Inside the drone's body, the autopilot and two radios need a floor above the main circuit board. Four hexagon pillars, 20 mm high with M3 threads on top, stand on a 128 × 56 mm rectangle. Their centre is the datum, with x across the body.

- **Autopilot:** 50 mm across x and 82 mm long, 38 g, on four 12 × 12 mm foam pads at 36 × 52 mm centres. It may overhang.
- **Radios:** each 26 × 44 mm and about 15 g, taped down at x = ±43 mm.
- **Underneath:** the leg motors plug into the board at x = ±69, y = ±8 mm, and a finger must reach these plugs with the floor in place.

A 3 g landing loads the whole with about 2 N. Dry, 50 a year.

With only 2 N to carry, this is a flat plate: 5052-H32 sheet, 1.5 mm thick, laser-cut and anodised.

It measures 140 × 68 mm, which puts 6 mm of metal beyond the pillar centres each way. The four holes are 3.4 mm for M3. The autopilot's pads all land on the plate, and its ends overhang by 7 mm.

Each short edge has a notch 12 mm deep and 36 mm wide over the motor plugs, so a finger gets down to them. The notch begins at x = 58 mm, 2 mm outside the radio, and its 36 mm width leaves the corners round the pillar screws whole. Between the pads there is a 26 × 34 mm window.

CAD program (FreeCAD, mm):

```python
"""Deck."""

import FreeCAD as App
import Part
from FreeCAD import Vector

CLEAR = {2: 2.4, 2.5: 2.9, 3: 3.4, 4: 4.5, 5: 5.5}  # ISO 273 medium
DECK_POST_GRID = (128, 56)
DECK = (140, 68, 1.5)
DECK_NOTCH = (12, 36)


def grid(pitch):
    return [(i * pitch[0] / 2, j * pitch[1] / 2) for i in (-1, 1) for j in (-1, 1)]


def rounded_plate(length, width, radius, x=0):
    """A plate of the deck's thickness, centred on (x, 0), with rounded corners."""
    plate = Part.makeBox(length, width, DECK[2], Vector(x - length / 2, -width / 2, 0))
    corners = [e for e in plate.Edges if e.BoundBox.ZLength > DECK[2] / 2]
    return plate.makeFillet(radius, corners)


deck = rounded_plate(DECK[0], DECK[1], 5)
cuts = [Part.makeCylinder(CLEAR[3] / 2, DECK[2], Vector(x, y, 0)) for x, y in grid(DECK_POST_GRID)]
for x in (-DECK[0] / 2, DECK[0] / 2):
    cuts.append(rounded_plate(2 * DECK_NOTCH[0], DECK_NOTCH[1], 5, x))  # a finger reaches the leg motors' plugs
cuts.append(rounded_plate(26, 34, 4))

result = deck.cut(cuts).removeSplitter()
Part.show(result)
```
